Behind each gear motor of a tracked mower, a short member ties the frame's side plate to the cross member that carries the electrics box.

What it has to do:

- Fill 71 mm along the machine, between a closing plate at its front end and the front face of the cross member.
- Lie flush, top and bottom, with the cross member, a tube 30 mm wide and 70 mm high.
- Offer a flat outer face for welding to the side plate.
- Carry its share of the box: 220 N with jolts, at the cross member.
- Fit either side of the machine.
- Withstand rain and pressure washing; both ends are closed by welding, and it is powder coated with the frame.

1,000 are needed a year.

A flat bar could bridge 71 mm, but a tube as deep as the cross member gives weld on all sides and resists twisting when one track hits a kerb. I use 30 × 70 × 2 mm tube in S235, sawn square to 71 mm.

Strength is no issue: 220 N × 71 mm is 16 N m, and the section's 6.4 cm³ makes that under 3 MPa. The wall is set by clean MIG welding to the plate beside it.

The member has no holes for fasteners. With both ends welded shut it would trap water, so one 6 mm drain goes through the underside. It sits at mid-length, which makes the piece the same from either end, and so right for both sides.

The part in build123d (millimetres):

```python
"""Rear rail."""

from build123d import *

REAR_RAIL_Y = 250  # the rails go on from here, behind the motors
TUBE_W, TUBE_H, TUBE_WALL, TUBE_R = 30, 70, 2, 4
VENT_D = 6
BOX_Y = (351, 470)


def tube_section():
    with BuildSketch() as section:
        RectangleRounded(TUBE_W, TUBE_H, TUBE_R)
        RectangleRounded(TUBE_W - 2 * TUBE_WALL, TUBE_H - 2 * TUBE_WALL, TUBE_R - TUBE_WALL, mode=Mode.SUBTRACT)
    return section.sketch


DOWN = (Align.CENTER, Align.CENTER, Align.MAX)
REAR_RAIL_L = BOX_Y[0] - TUBE_W - REAR_RAIL_Y

with BuildPart() as rail:
    extrude(Plane.XZ * tube_section(), REAR_RAIL_L / 2, both=True)
    Cylinder(VENT_D / 2, TUBE_H, align=DOWN, mode=Mode.SUBTRACT)

result = rail.part
```
